- Closes the gap between a nodding head's chin and its neck, so that a child's finger is not pinched.
- Neck: a cylinder of 53 mm radius. Above it stands the throat hood, part of a ball of 85 mm radius about the point where the neck and pitch axes cross. The chin passes over the hood as the head rises.
- Chin shell: 2.5 mm thick and curved both ways. At the end of a nod, its opening is an arc of 71 mm radius about the neck axis.
- Inside the shell, a rebate 5.2 mm wide runs round the opening and leaves 1.05 mm of wall. The part is glued there.
- It ends 0.3 mm short of the plane where the head's front and rear shells meet.
- The head moves 15° down and 25° up. The part must not rub on the neck, and must give way to a finger from either side.
- Visible, white, wiped with a damp cloth; indoors for years.
- 1,000 a year.

The chin's hard edge stays 18 mm from the neck even at the end of a nod, so it does not close on a child's finger. But the open gap would let a finger in behind the shell, where the head's frame moves past the neck. The gap has to be filled by something that yields, so this is a strip of white EPDM, 1.5 mm thick.

It is 20 mm wide. The outer 5 mm lie in the chin's rebate and are glued. The other 15 mm stand free and end on a 56 mm radius, which leaves 3 mm to the neck at the end of a nod. That is too narrow for a finger and enough not to rub. As the head rises, the edge runs over the throat hood instead. At the end of a nod it lies about 72 mm below the pitch axis, so it is √(56² + 72²) = 91 mm from the hood's centre and stays about 6 mm off the hood. A small child's finger can get in there and reach the moving frame, so the strip as drawn does not close the gap. Its free edge must be moulded about 4 mm higher: 68 mm below the pitch axis it is √(56² + 68²) = 88 mm from the hood's centre, and runs about 3 mm off the hood as well as the neck. If a finger is pushed in, the free part folds with it. The chin's hard edge stays nearly 15 mm from the hood, which leaves about 13 mm beside the folded strip. A finger pushed in so far can still reach the frame. There it depends on the head's drive, whose clutch slips at 4 N m and which backs off when the head is held up; whether that spares a child's finger is still to be tried with a test finger.

The strip follows the chin's double curve. A flat strip cut from sheet would have to stretch along one edge and would wrinkle, so it is pressed to shape in a heated mould. Its thickness fills the rebate, and the inside of the chin stays nearly level.

The model, in FreeCAD:

```python
"""Chin lip, as it stands to the neck at the end of a nod. The origin is on the neck's axis, 5 mm under the pitch axis; z points down the neck, y to the front."""

import math

import FreeCAD as App
import Part
from FreeCAD import Vector

THIN = 2.5  # head shells and trims
SEAM = 0.3  # half the gap between two shells
LIP_W, LIP_T, LIP_LAP = 15, 1.5, 5  # the soft lips round the neck opening
NECK_Y = 50
NECK_R = 53
HEAD_AT, HEAD_TILT = (0, 48, 1055), 15
FACE_AT = 64
HEAD_FRONT_ROWS = [
    (-6, 151.2, -134.2, 152.3, 2.85, 3),
    (0, 151, -134, 152, 2.85, 3),
    (25, 150, -133, 149, 2.87, 3.05),
    (48, 148.5, -131, 141, 2.92, 3.15),
    (60, 147, -128.5, 132, 2.97, 3.22),
    (FACE_AT + 2, 145.5, -126, 126.5, 3, 3.25),
]
HEAD = App.Placement(Vector(*HEAD_AT), App.Rotation(Vector(1, 0, 0), 90 - HEAD_TILT))
PITCH_Z = 995
PITCH_RANGE = (-25, 15)
PIVOT = HEAD.inverse().multVec(Vector(0, NECK_Y, PITCH_Z))


def outline(row, mid):
    """A row's closed section."""
    z, half, front, rear, *full = row

    def at(turn):
        c, s = math.cos(turn), math.sin(turn)
        power, deep = (full[1], rear - mid) if s > 0 else (full[0], front - mid)
        rise = abs(round(s, 9)) ** (2 / power) * deep
        return Vector(half * math.copysign(abs(round(c, 9)) ** (2 / power), c), mid + rise, z)

    spans = 32
    fine = [at(math.pi / 2 + math.pi * k / 300) for k in range(601)]
    run = [0.0]
    for a, b in zip(fine, fine[1:]):
        run.append(run[-1] + (b - a).Length)
    points, i = [], 0
    for k in range(spans):
        s = run[-1] * k / spans
        while run[i + 1] <= s:
            i += 1
        points.append(fine[i] + (fine[i + 1] - fine[i]) * ((s - run[i]) / (run[i + 1] - run[i])))
    curve = Part.BSplineCurve()
    curve.interpolate(Points=points, PeriodicFlag=True, Parameters=[float(k) for k in range(spans + 1)])
    return Part.Wire([curve.toShape()])


def even(rows, count):
    """Rows at even steps, on curves that pass through the given ones and never overshoot them."""
    steps = [math.hypot(b[0] - a[0], max(abs(v - u) for u, v in zip(a[1:4], b[1:4]))) for a, b in zip(rows, rows[1:])]
    rates = [[(v - u) / h for u, v in zip(a, b)] for a, b, h in zip(rows, rows[1:], steps)]
    slopes = [rates[0], *([2 * p * q / (p + q) if p * q > 0 else 0 for p, q in zip(a, b)] for a, b in zip(rates, rates[1:])), rates[-1]]
    out = []
    for i in range(count):
        s, k = i * sum(steps) / (count - 1), 0
        while k < len(steps) - 1 and s > steps[k]:
            s, k = s - steps[k], k + 1
        t, h = s / steps[k], steps[k]
        out.append([(1 + 2 * t) * (1 - t) ** 2 * a + t * (1 - t) ** 2 * h * p + t * t * (3 - 2 * t) * b + t * t * (t - 1) * h * q for a, b, p, q in zip(rows[k], rows[k + 1], slopes[k], slopes[k + 1])])
    return out


def inset(rows, wall):
    """The rows of the surface that lies one wall inside."""
    out = []
    for k, row in enumerate(rows):
        a, b = rows[max(k - 1, 0)], rows[min(k + 1, len(rows) - 1)]
        tilts = [math.atan2(way * (b[i] - a[i]), b[0] - a[0]) for i, way in ((1, 1), (2, -1), (3, 1))]
        across = [wall / math.cos(t) for t in tilts]
        out.append([row[0], row[1] - across[0], row[2] + across[1], row[3] - across[2], *row[4:]])
    return out


def head_body(wall=0.0):
    sections = [outline(r, (r[2] + r[3]) / 2) for r in inset(even(HEAD_FRONT_ROWS, 9), wall)]
    return Part.makeLoft(sections, True, False, False, 8)


def head_parting(by, size=2400):
    return Part.makeBox(size, size, size, Vector(-size / 2, -size / 2, by - size))


def neck_plane():
    """Square to the neck at the end of a nod, just under the pitch axis."""
    turn = App.Rotation(Vector(1, 0, 0), 90 + HEAD_TILT - PITCH_RANGE[1])
    return App.Placement(PIVOT + turn.multVec(Vector(0, 0, 5)), turn)


def neck_opening(by=LIP_W):
    """Where the neck sweeps through the chin, and "by" more."""
    sweep = Part.makeCylinder(NECK_R + 3 + by, 220)
    sweep.Placement = neck_plane()
    return sweep


skin = THIN - LIP_T + 0.1
band = neck_opening(LIP_W + LIP_LAP).cut(neck_opening(0)).cut(head_parting(SEAM))
strip = head_body(skin).common(band).cut(head_body(skin + LIP_T))

result = strip.transformed(neck_plane().inverse().toMatrix())
Part.show(result)
```
